- Ends the travel of a pan joint that turns ±183°, more than a fixed stop allows. It shifts 30° each way on the standing wheel, then holds.
- Datum: the joint axis and the underside of the wheel's web.
- Web: 4 mm thick, with a curved slot 7 mm wide at 68 mm radius, 88° between its end centres.
- Turning body: a radial rib 10 mm thick, out to 84 mm radius, its top 8 mm below the web.
- One buffer on each side of the dog: 21 mm across, 18 long, with an 8 mm M5 stud. It meets the rib squarely at 73 mm radius, 17 mm below the web.
- A buffer absorbs up to 10 J in 9 mm, about 1.1 kN on average.
- Free room: radius 61.5 to 87 mm below the web, and 53 to 74.4 mm above it.
- 200 a year.

Each blow acts 17 mm below the web, so it tips the dog with 1.1 kN × 17 mm = 19 N·m. A long shoe under the web resists that: 10 mm wide and about 43 mm long, with its end centres 28° apart. A 6.9 mm guide rises from it into the slot. The slot's other 60° are the travel.

The guide is 4.2 mm tall, 0.2 mm more than the web. Two M4 screws with wide washers on top keep the dog captive but free to slide.

Below hangs a paddle out to 85 mm radius. When a buffer touches, the dog stands 30° round and the body 183°. So each paddle face leans 27° from the middle, and is then parallel to the rib. The M5 threads are 9.5 mm deep.

It is milled from 7075 bar in two set-ups on a five-axis mill, which also reaches the M5 threads in the paddle's two faces; the strong alloy suits short threads that take shocks.

The part in OpenSCAD (millimetres):

```openscad
/*
Stop dog. Slides in the pan wheel's track, so that the body turns a little over
a full circle before it stops. Its paddle carries a buffer on each face. The
joint axis is z, and the underside of the wheel's web lies at z = 75.
*/

$fn = 96;
eps = 0.01;

WHEEL_W = 75;
WEB_T = 4;
DOG_R = 68;
DOG_W = 10;
DOG_ARC = 28;
DOG_TRAVEL = 30;
DOG_SLOT = 7;
DOG_PLAY = 0.1;
DOG_SOLE = 70;
DOG_END = 49;
PADDLE_R = [66, 85];
DOG_SCREW_ANGLES = [-12, 12];
PAN_STOP = 183;
BUFFER_R = 73;
BUFFER_W = 58;
BUFFER_H = 18;
BUFFER_STUD = 8;
STOP_RIB_T = 10;
THREAD_PITCH = 0.8;  // M5
SHOE_FILLET = 4.2;
ARC_STEPS = 56;

DOG_TOP = WHEEL_W + WEB_T + DOG_PLAY;
DOG_SHOULDER = WHEEL_W - DOG_PLAY;

function polar(radius, angles) = [for (a = angles) radius * [cos(a), sin(a)]];

module drilled(d, depth) {
    translate([0, 0, -depth])
        cylinder(d = d, h = depth + eps);
}

// A blind thread, with its core hole three pitches deeper.
module tapped(size, depth, pitch) {
    drilled(size - pitch, depth + 3 * pitch);
    drilled(size, depth);
}

// A curved slot on the circle of the stop dog's track.
module dog_arc(angle, width) {
    angles = [for (i = [0 : ARC_STEPS]) angle * (i / ARC_STEPS - 0.5)];
    polygon(concat(
        polar(DOG_R + width / 2, angles),
        polar(DOG_R - width / 2, -angles)
    ));
    for (a = [-angle / 2, angle / 2])
        rotate(a)
            translate([DOG_R, 0])
                circle(d = width);
}

// A place on one face of the dog's paddle. The face is parallel to the
// housing's rib when its buffer touches that.
function paddle_turn(side) = side * (180 + DOG_TRAVEL - PAN_STOP);

function paddle_point(side, along) =
    let (t = paddle_turn(side), y = -side * (BUFFER_H + STOP_RIB_T / 2))
    [along * cos(t) - y * sin(t), along * sin(t) + y * cos(t)];

module on_paddle(side, along) {
    p = paddle_point(side, along);
    translate([p[0], p[1], BUFFER_W])
        rotate([0, 0, paddle_turn(side)])
            rotate([-side * 90, 0, 0])
                children();
}

module paddle_outline() {
    inner = PADDLE_R[0];
    outer = PADDLE_R[1];
    intersection() {
        circle(outer, $fn = 360);
        polygon([
            paddle_point(-1, inner - 10),
            paddle_point(-1, outer + 10),
            paddle_point(1, outer + 10),
            paddle_point(1, inner - 10)
        ]);
        translate([inner, -outer])
            square([outer, 2 * outer]);
    }
}

// The inner corners between track and paddle are rounded.
module shoe_outline() {
    offset(r = -SHOE_FILLET)
        offset(delta = SHOE_FILLET) {
            dog_arc(DOG_ARC, DOG_W);
            paddle_outline();
        }
}

module dog() {
    difference() {
        union() {
            translate([0, 0, DOG_END])
                linear_extrude(DOG_SOLE - DOG_END)
                    paddle_outline();
            translate([0, 0, DOG_SOLE])
                linear_extrude(DOG_SHOULDER - DOG_SOLE)
                    shoe_outline();
            translate([0, 0, DOG_SHOULDER - eps])
                linear_extrude(DOG_TOP - DOG_SHOULDER + eps)
                    dog_arc(DOG_ARC, DOG_SLOT - DOG_PLAY);
        }
        for (p = polar(DOG_R, DOG_SCREW_ANGLES))
            translate([p[0], p[1], DOG_TOP])
                drilled(4, DOG_TOP - DOG_SOLE + eps);
        for (side = [1, -1])
            on_paddle(side, BUFFER_R)
                tapped(5, BUFFER_STUD + 1.5, THREAD_PITCH);
    }
}

dog();
```
